- The beam ties the two main girders of a 16 t rail cart together and carries the deck between them.
- Girder faces: 1,252 mm apart, upright and parallel; the beam fits between them.
- Deck: a 20 mm plate on top. Beams stand 860 mm apart along the cart.
- Worst load: 56 kN spread along the beam, its share of a 16 t block on 2 x 1.5 m.
- Cables pass underneath, lengthwise, at 520, 555 and 590 mm either side of the middle. Each hangs in a clip whose M6 screw sits 15 mm nearer the middle.
- Dry hall.

With 56 kN spread over 1,252 mm the bending moment is 56 x 1.252 / 8 = 8.8 kN m. A 200 x 120 x 10 hollow section in S235 has a modulus of about 290 cm³, so it works at 30 MPa. The closed section also resists twist when one wheel meets a high spot, which an open channel would do poorly.

It needs one saw cut at each end and no forming. Six M6 threads go through the bottom wall, at 505, 540 and 575 mm each side, so any cable lane can have a clip under any beam. The 10 mm wall gives the screws enough thread without nuts, which nobody could reach inside. The same holes vent the tube once its ends are welded shut.

CAD program (FreeCAD, mm):

```python
"""Cross beam."""

import FreeCAD as App
import Part
from FreeCAD import Vector

GAUGE = 1435
SIDE_PLAY = 9
RIM_W = 100
FLANGE_T = 25
WHEEL_X = (GAUGE - SIDE_PLAY) / 2 - FLANGE_T + RIM_W / 2
GIRDER_W = 224
INNER_X = WHEEL_X - GIRDER_W / 2
BEAM_W = 120
BEAM_H = 200
BEAM_WALL = 10
LANES = (520, 555, 590)  # cables run under the cross beams at these distances from the middle
POWER_CLIP = (12, 15, 6.25, 288)


def pair(x, y=0):
    return [(-x, y), (x, y)]


BEAM_TAPS = [spot for lane in LANES for spot in pair(lane - POWER_CLIP[1])]


def rounded_bar(length, width, height, radius):
    """Bar along x, centred on the origin, with rounded long edges."""
    bar = Part.makeBox(length, width, height, Vector(-length / 2, -width / 2, -height / 2))
    long_edges = [e for e in bar.Edges if abs(e.Length - length) < 1e-6]
    return bar.makeFillet(radius, long_edges)


def hollow_section(length, width, height, wall):
    """EN 10219 rectangular hollow section along x."""
    outer = rounded_bar(length, width, height, 2 * wall)
    inner = rounded_bar(length, width - 2 * wall, height - 2 * wall, wall)
    return outer.cut(inner)


tube = hollow_section(2 * INNER_X, BEAM_W, BEAM_H, BEAM_WALL)
# M6 for cable clips; they also vent the tube
taps = [Part.makeCylinder(3, BEAM_WALL, Vector(x, y, -BEAM_H / 2)) for x, y in BEAM_TAPS]
beam = tube.cut(taps)

result = beam
Part.show(result)
```
